- Two of these, side by side, join each landing leg to a drone's underside.
- Datum: x outward from the craft's axis; z = 0 is the flat underside it hangs from.
- Above: M4 screws come down at x = 110 and 138 and stand out 6.5 mm.
- Leg head: a block 20 mm thick and 42 mm long, leaning 20 degrees from upright, foot outward. The inner corner of its top is at x = 128, z = -16.3. M4 screws pass through it squarely, 10 and 34 mm down from its top, and stand out 10 mm from its back.
- Load: 182 N upward on each cheek, at the skid, x = 304, in a 3 g landing.
- Room: each cheek's mid-plane lies 27 mm beside the craft's centre line. A round cover of radius 101 about the craft's axis stands between z = -5 and -20.
- 160 a year.

The leg pushes up along its own slope and also tries to swing outward. I give each force its own face. The head's top bears on a shoulder square to the slope, so the push does not shear the screws. Its back lies on the sloped face, where the lower screw holds against the swing: 182 N x 176 mm / 31 mm is about 1 kN, or 120 MPa in an M4.

The cheek is milled from 8 mm 6061 plate in two set-ups, which gives flat, square seats. The M4 holes are tapped into its edges in a jig, with 2 mm of metal on each side: 7.7 mm of thread at the top and 11.2 mm in the slope, more than the screws need.

The inner edge at x = 103 clears the round cover. A 7 mm relief hole at the corner between slope and shoulder lets the head seat on both faces. Two 8 mm holes pass through the web, and the lower corners are rounded by 3 mm.

The part in OpenSCAD (millimetres):

```openscad
/* Leg cheek, drawn flat: x runs outward from the craft's axis, y is the height over the ground, z runs through the thickness.
The underside that it hangs from, z = 0 in the datum, lies here at y = 481.5. */

$fn = 96;

PITCH = [[2.5, 0.45], [3, 0.5], [4, 0.7], [6, 1]];  // ISO coarse
ARM_Z = 500;
ARM_SIDE = 22;
PLATE_T = 2.5;
LOWER_TOP = ARM_Z - ARM_SIDE / 2;
LOWER_Z = LOWER_TOP - PLATE_T;
SKID_X = 304;
SKID_Z = 11;
SPLAY = 20;
HEAD_T = 20;
HEAD_FROM = 445;
HEAD_TO = 487;
HEAD_SCREWS = [453, 477];
CHEEK_T = 8;
CHEEK_X = [103, 146];
CHEEK_TOE = 18;
CHEEK_KNEE = 456;
CHEEK_SCREWS = [110, 138];
CHEEK_THREADS = [7.7, 11.2];  // threads: at the top, in the slope
CHEEK_RELIEF = 7;
CHEEK_HOLES = [[122, 474.5, 8], [112, 465, 8]];
SADDLE_T = 5;
SADDLE_Z = LOWER_Z - SADDLE_T;
CHEEK_ROUND = 3;
eps = 0.01;

function polar(radius, angle, across = 0) =
    [radius * cos(angle) - across * sin(angle), radius * sin(angle) + across * cos(angle)];

// x and z of a point of the leg at +x.
function on_leg(out, along) = [SKID_X, SKID_Z] + polar(out, SPLAY, along);

function drill_depth(d, thread) = thread + 3 * lookup(d, PITCH);

// What a blind tapped hole takes away, from z = 0 down.
module tapped(d, thread, point = 118) {
    core = (d - lookup(d, PITCH)) / 2;
    depth = drill_depth(d, thread);
    rotate_extrude()
        polygon([[0, eps], [0, -depth - core / tan(point / 2)], [core, -depth],
                 [core, -thread], [d / 2, -thread], [d / 2, eps]]);
}

// In the craft's x and z: it carries the leg head on its slope and under its shoulder.
module cheek_outline() {
    back = -HEAD_T / 2;
    notch = on_leg(back, HEAD_TO);
    over = 10;  // the top and the outer side are cut square after the rounding
    side = CHEEK_X[1] + over;
    shoulder = notch[1] + (side - notch[0]) * tan(SPLAY);
    intersection() {
        offset(r = CHEEK_ROUND) offset(delta = -CHEEK_ROUND)
            polygon([[CHEEK_X[0], SADDLE_Z + over], [CHEEK_X[0], CHEEK_KNEE],
                     on_leg(back - CHEEK_TOE, HEAD_FROM), on_leg(back, HEAD_FROM),
                     notch, [side, shoulder], [side, SADDLE_Z + over]]);
        square([CHEEK_X[1], SADDLE_Z]);
    }
}

// The cheek's tapped holes, z pointing out of each, with their lengths.
module cheek_threads() {
    for (x = CHEEK_SCREWS)
        translate([x, SADDLE_Z, CHEEK_T / 2])
            rotate([-90, 0, 0])
                tapped(4, CHEEK_THREADS[0]);
    for (z = HEAD_SCREWS)
        translate([each on_leg(-HEAD_T / 2, z), CHEEK_T / 2])
            rotate([0, 90, SPLAY])
                tapped(4, CHEEK_THREADS[1]);
}

module cheek() {
    difference() {
        linear_extrude(CHEEK_T)
            difference() {
                cheek_outline();
                for (hole = [each CHEEK_HOLES, [each on_leg(-HEAD_T / 2, HEAD_TO), CHEEK_RELIEF]])
                    translate([hole[0], hole[1]])
                        circle(d = hole[2]);
            }
        cheek_threads();
    }
}

cheek();
```
